The handle of an underwater vehicle has two upright side plates on a level wing. This plate stands across between them and also anchors the cables. Heights are from the wing's top, sideways positions from the centreline.

- Side plates: 5 thick, inner faces 76 apart. Each has a slot 8.3 high, centred at height 7, and an M3 screw at height 22.5.
- Wing: 5 thick, with a slot 28.3 wide in the middle, and M3 screws from below at 22 each side.
- A cable clamp bolts on in front with four M3 screws, at 10.2 and 30.5 each side, height 4. It may pass on a snag of 130 N.
- Below the wing, a splice box in front and a rubber flap behind share two M3 screws, 8 each side, 51 down.
- The tether, 4 mm thick, passes at 20 to starboard, height 30. It must come out for service with its 14 mm plug on.
- 200 a year.

All the neighbours meet this part on its faces or edges, so it is one flat piece, laser cut from 5 mm acrylic without tooling.

The upper part is 76 wide and 37 high. Tabs on both sides enter the side plates and carry the vertical load, so the screws only pull the joint together. Those screws, and the two from the wing, run into T-shaped slots that hold M3 locknuts.

A tongue 28 wide passes through the wing and reaches 59 below its top. It holds the splice box and the flap without a further bracket.

The tether can't be threaded through with its plug on. Its 8 mm hole is therefore open to the top edge by a neck of 3.7, and the 4 mm jacket is pressed in from above. The clamp's four holes are 3.6 wide and lie close to the wing, where a snag bends the plate least.

CAD program (build123d, mm):

```python
"""Front cross plate. x is to starboard from the centreline, y is up, z is aft; the wing's top is at y = 176."""

from functools import cache
from build123d import *

SIDES = (-1, 1)  # port, starboard
SHEET, THICK_SHEET = 5, 8
M3_HOLE = 3.6
SLOT_DEPTH, NUT_DEPTH, NUT_POCKET = 12, 5, (4.4, 5.8)  # T-slot for an ISO 10511 M3 locknut
TETHER = 4
WING_TOP = 176
DORSAL_GAP = 76
DORSAL_OUT = DORSAL_GAP / 2 + SHEET
CROSS_TOP = 213
CROSS_SCREW_Z = 198.5
CROSS_TAB = (183, 8)
CROSS_FOOT_SCREWS = 44
TONGUE_W, TONGUE_END, FOOT_SCREWS = 28, 117, [(s * 8, 125) for s in SIDES]
TETHER_HOLE, TETHER_NECK = (20, 206), 3.7  # the tether is pressed in from above
CLAMP_SCREW_Y = (10.2, 30.5)
CLAMP_Z = WING_TOP + THICK_SHEET / 2
CLAMP_SCREWS = [(s * y, CLAMP_Z) for y in CLAMP_SCREW_Y for s in SIDES]


@cache
def t_slot():
    """Screw slot and nut pocket, running from a plate's edge along +x."""
    with BuildSketch() as slot:
        Rectangle(SLOT_DEPTH, M3_HOLE, align=(Align.MIN, Align.CENTER))
        with Locations((NUT_DEPTH, 0)):
            Rectangle(*NUT_POCKET, align=(Align.MIN, Align.CENTER))
    return slot.sketch


def cross_plate(tongue_end):
    with BuildSketch() as face:
        with Locations((0, WING_TOP)):
            Rectangle(DORSAL_GAP, CROSS_TOP - WING_TOP, align=(Align.CENTER, Align.MIN))
            Rectangle(TONGUE_W, WING_TOP - tongue_end, align=(Align.CENTER, Align.MAX))
        with Locations((0, CROSS_TAB[0])):
            Rectangle(2 * DORSAL_OUT, CROSS_TAB[1])
        with Locations((0, CROSS_SCREW_Z)), PolarLocations(-DORSAL_GAP / 2, 2):
            add(t_slot(), mode=Mode.SUBTRACT)
        with Locations(*[(s * CROSS_FOOT_SCREWS / 2, WING_TOP) for s in SIDES]):
            add(t_slot(), rotation=90, mode=Mode.SUBTRACT)
    return face.sketch


with BuildPart() as plate:
    extrude(cross_plate(TONGUE_END), amount=SHEET)
    with Locations(*FOOT_SCREWS, *CLAMP_SCREWS):
        Hole(M3_HOLE / 2)
    with Locations(TETHER_HOLE):
        Hole(TETHER)
        Box(TETHER_NECK, CROSS_TOP - TETHER_HOLE[1], 2 * SHEET, align=(Align.CENTER, Align.MIN, Align.CENTER), mode=Mode.SUBTRACT)

result = plate.part
```
